End play of a gear cluster on two tapered roller cones has to come out at 0.05 to 0.15 mm, although housing and bearings vary. This piece fills the space between the rear cone's back face, 31 mm across, and a machined housing boss about 32 mm across; the space is nominally 2.5 mm long. A fixed 19.02 mm shaft passes through afterwards, once the piece has been slid in from the side. Nothing here turns. The cluster pushes endways with about 2 kN, in clean oil. One goes into each unit, 4,000 a year, and the fitter can measure the space first.

Since the fitter can measure first, I make this a plain ring in graded lengths round 2.5 mm, and no thread or shim stack is needed. The outside is 31 mm, the same as the cone's back face, so the whole face is supported and the ring stays on the boss. The bore is 19.2 mm, loose enough for the shaft to find its way through a ring that isn't yet centred.

The bearing area is about 465 mm², so 2 kN gives 4 MPa. With no rubbing either, C45 is enough without hardening. The ring is turned and parted from bar, faced, and ground to its grade, because length and parallel faces are all that its job depends on. One end has 0.3 mm chamfers.

The model, in CadQuery:

```python
"""Bearing spacer."""

import cadquery as cq

WHEEL_Z = (11.5, 28.5)
INPUT_FACES = (-28.5, 32)
PIN_D = 19.05
CLUSTER_Z = (-27.5, WHEEL_Z[1])
CONE_PROUD = 1

BEARING_SPACER = (PIN_D + 0.15, 31, INPUT_FACES[1] - CLUSTER_Z[1] - CONE_PROUD)  # graded for end play

bore, d, length = BEARING_SPACER

result = (
    cq.Workplane("XY")
    .circle(d / 2)
    .circle(bore / 2)
    .extrude(length)
    .faces(">Z")
    .edges()
    .chamfer(0.3)
)
```
